A steered wheel's fork hangs from this plate, which also carries two belt-drive motors; a robot has three, and one robot is built a year. From the steering axis at the plate's underside, x toward the motors, the floor lies 80.6 mm below. Two flanged bearings, 17 x 26 x 5 with a 1 mm flange and 1570 N static rating, enter from opposite faces and must stay changeable. The tyre pushes with up to 26 N at the floor. Gearheads 16 mm across hang at x = 28.5 and 50.7 in slides whose soles lie 6 mm up; each moves ±0.8 mm along x and is clamped by M2.5 screws from below, at (31.5, ±11.6) and (44.7, ±9.8). Posts with M3 threads support the underside at (22.5, ±11.2), beneath a slide. A cap's underside lies 26 mm up, on spacers with M2.5 screws at (-18, 0) and (15.5, ±16.2).

The bearings' spacing decides the thickness. In a 10 mm plate, with the flanges outside, their centres stand 7 mm apart. The tyre's push then loads the lower bearing with 26 x 89.1 / 7 = 330 N, about a fifth of the static rating.

I mill it from 6061 plate. The bearing seat is one bore right through, 25.985 mm, so both bearings share an axis. That is a light press fit, which lets them be pushed out again. Both ends have lead-ins.

From x = 18 the top is stepped down to 6 mm for the slides. The gearheads pass through openings 16.4 mm wide, lengthened by 0.8 each way, and the clamping screws have slots with the same travel. A 4.2 mm web remains between the openings. The post screws are countersunk because a slide covers them. The cap's threads are 7 mm deep and blind, in the full thickness. The outline narrows to a tail of 11.5 mm radius round the outer motor.

The model, in CadQuery:

```python
"""Top plate. The origin is on the floor under the steering axis, so the plate's underside lies at z = 80.6."""

import math
import cadquery as cq

PITCH = {1.6: 0.35, 2: 0.4, 2.5: 0.45, 3: 0.5, 4: 0.7}
CLEAR = {1.6: 1.8, 2: 2.2, 2.2: 2.5, 2.5: 2.7, 2.9: 3.2, 3: 3.4, 4: 4.5}
SUNK = 2.24  # a countersunk head, in thread diameters
CAP_THREAD = 7
LEAD_IN = 0.3
BEARINGS = {
    "MF52": dict(d=2, od=5, w=2.5, flange=6.2, lip=0.6, ring=3, grams=0.25),
    "MF83": dict(d=3, od=8, w=3, flange=9.2, lip=0.6, ring=4.6, grams=0.7),
    "MF84": dict(d=4, od=8, w=3, flange=9.2, lip=0.6, ring=5.4, grams=0.6),
    "MF106": dict(d=6, od=10, w=3, flange=11.2, lip=0.6, ring=7.4, grams=0.8),
    "F6702": dict(d=15, od=21, w=4, flange=23, lip=0.8, ring=17, grams=3.9),
    "F6803": dict(d=17, od=26, w=5, flange=28, lip=1, ring=20, grams=9),
}
STEER_BEARING = BEARINGS["F6803"]  # two, 7 apart, of 1570 N static: 26 N at the tyre put 330 N on them
STEER_SEAT = STEER_BEARING["od"] - 0.015  # a light press fit, so that they can be changed
TOP_Z, TOP_T = 80.6, 10
TOP_FRONT, TOP_R, TOP_SHOULDER, TOP_TAIL_R = -22, 18.5, 24, 11.5
CAP_SPACERS = [(-18, 0), (15.5, -16.2), (15.5, 16.2)]
POST_X = 22.5
POST_Y = 11.2
STEER_BELT = dict(teeth=58, big=30, small=18, apart=50.68, z=91.6, screw=(-6, 9.8))  # screw: where its motor's slide is clamped
DRIVE_BELT = dict(teeth=35, big=16, small=16, apart=28.5, z=97.4, screw=(3, 11.6))
BELTS = {"Steering": STEER_BELT, "Wheel": DRIVE_BELT}
SLIDE_X = 18
SLIDE_T = 4
SLIDE_TRAVEL = 0.8
SLIDE_OPENING = 16.4
SLIDE_Z = TOP_Z + TOP_T - SLIDE_T


def both_sides(half):
    return half + [(p[0], -p[1], *p[2:]) for p in reversed(half)]


def tangent(centre, r, point, side):
    """Where a line from the point touches the circle; side 1 lies anticlockwise of the point."""
    dx, dy = point[0] - centre[0], point[1] - centre[1]
    a = math.atan2(dy, dx) + side * math.acos(r / math.hypot(dx, dy))
    return centre[0] + r * math.cos(a), centre[1] + r * math.sin(a)


def slide_screws(belt, x=0):
    return both_sides([(x + belt["screw"][0], belt["screw"][1])])


tail = (STEER_BELT["apart"], 0)
plate = (
    cq.Workplane("XY", origin=(0, 0, TOP_Z))
    .moveTo(TOP_FRONT + TOP_R, -TOP_R)
    .lineTo(TOP_SHOULDER, -TOP_R)
    .lineTo(*tangent(tail, TOP_TAIL_R, (TOP_SHOULDER, -TOP_R), 1))
    .threePointArc(
        (STEER_BELT["apart"] + TOP_TAIL_R, 0),
        tangent(tail, TOP_TAIL_R, (TOP_SHOULDER, TOP_R), -1),
    )
    .lineTo(TOP_SHOULDER, TOP_R)
    .lineTo(TOP_FRONT + TOP_R, TOP_R)
    .threePointArc((TOP_FRONT, 0), (TOP_FRONT + TOP_R, -TOP_R))
    .close()
    .extrude(TOP_T)
)
plate = plate.cut(
    cq.Workplane("XY", origin=(SLIDE_X, 0, SLIDE_Z)).box(
        STEER_BELT["apart"] + TOP_R - SLIDE_X, 2 * TOP_R, SLIDE_T, centered=(False, True, False)
    )
)

# the bearing seat with its lead-ins, and the cap's threads, drilled three pitches deeper
plate = (
    plate.faces(">Z")
    .workplane(origin=(0, 0, 0))
    .hole(STEER_SEAT)
    .edges(cq.selectors.RadiusNthSelector(1))
    .chamfer(LEAD_IN)
    .pushPoints(CAP_SPACERS)
    .cboreHole(2.5 - PITCH[2.5], 2.5, CAP_THREAD, depth=CAP_THREAD + 3 * PITCH[2.5])
)

# slots in which the motors and their screws move, and the posts' countersunk screws
plate = plate.copyWorkplane(cq.Workplane("XY", origin=(0, 0, SLIDE_Z)))
for belt in BELTS.values():
    plate = (
        plate.pushPoints([(belt["apart"], 0)])
        .slot2D(2 * SLIDE_TRAVEL + SLIDE_OPENING, SLIDE_OPENING)
        .cutThruAll()
        .pushPoints(slide_screws(belt, belt["apart"]))
        .slot2D(2 * SLIDE_TRAVEL + CLEAR[2.5], CLEAR[2.5])
        .cutThruAll()
    )
plate = plate.pushPoints(both_sides([(POST_X, POST_Y)])).cskHole(CLEAR[3], SUNK * 3, 90)

result = plate
```
